Wires to two wrist motors pass through the centre of a robot's reducer, whose input spins at about 2,100 rpm and would cut them. A tube fixed to the forearm's hub has to keep them clear. Its datum is the floor of a 68 mm recess in the hub, where three M3 threads lie on a 38 circle and a 26.2 bore leads inward. Screw heads on a 57 circle sit in counterbores 8 across, which must stay accessible. Further in, the spinning parts have a 29 mm bore, which ends 88 below the datum, with screw heads standing 3 beyond. The tube rolls with the forearm, up to 180° each way. Output is 300 robots a year.

With wires on one side and a fast rotor on the other, the tube needs smooth ends and a true outside more than strength. It is turned from 6061-T6 and anodised.

The outside is 26, which slides into the hub and leaves 1.5 mm all round inside the spinning bore. A 22 mm bore leaves a 2 mm wall. The tube reaches 95 below the datum: 7 past the rotor's end and 4 past its screw heads, so the wires come out clear of everything that spins.

A flange 46 across and 4 thick sits on the recess floor, squares the tube up and takes the three screws. Its edge stays 1.5 short of the neighbouring counterbores, so the hub's screws can be tightened with the tube in place. The bore flares to 26 at the flange and 24 at the far end, so no sharp edge rubs the wires as they twist.

The model, in CadQuery:

```python
"""J4 cable tube. The datum, the floor of the hub's recess, lies at z = 39; the flange stands above it and the tube runs down from it."""

import cadquery as cq

CLEARANCE = {3: 3.4, 4: 4.5, 5: 5.5, 6: 6.6, 8: 9, 10: 11, 12: 13.5}
COLLAR_LENGTH = 35

J4_TUBE_D = 26
COLLAR_NOSE = COLLAR_LENGTH + 3
J4_HUB_FLOOR = COLLAR_NOSE + 1
J4_TUBE_END, J4_TUBE_TOP = -56, J4_HUB_FLOOR + 4
# (radius, z) up the outside and back down the bore
J4_TUBE = [
    (J4_TUBE_D / 2, J4_TUBE_END),
    (J4_TUBE_D / 2, J4_HUB_FLOOR),
    (23, J4_HUB_FLOOR),
    (23, J4_TUBE_TOP),
    (13, J4_TUBE_TOP),
    (11, J4_TUBE_TOP - 2),
    (11, J4_TUBE_END + 1),
    (12, J4_TUBE_END),
]

result = (
    cq.Workplane("XZ")
    .polyline(J4_TUBE)
    .close()
    .revolve(360, (0, 0, 0), (0, 1, 0))
    .faces(">Z")
    .workplane(origin=(0, 0, J4_TUBE_TOP))
    .polarArray(38 / 2, 0, 360, 3)
    .hole(CLEARANCE[3])
)
```
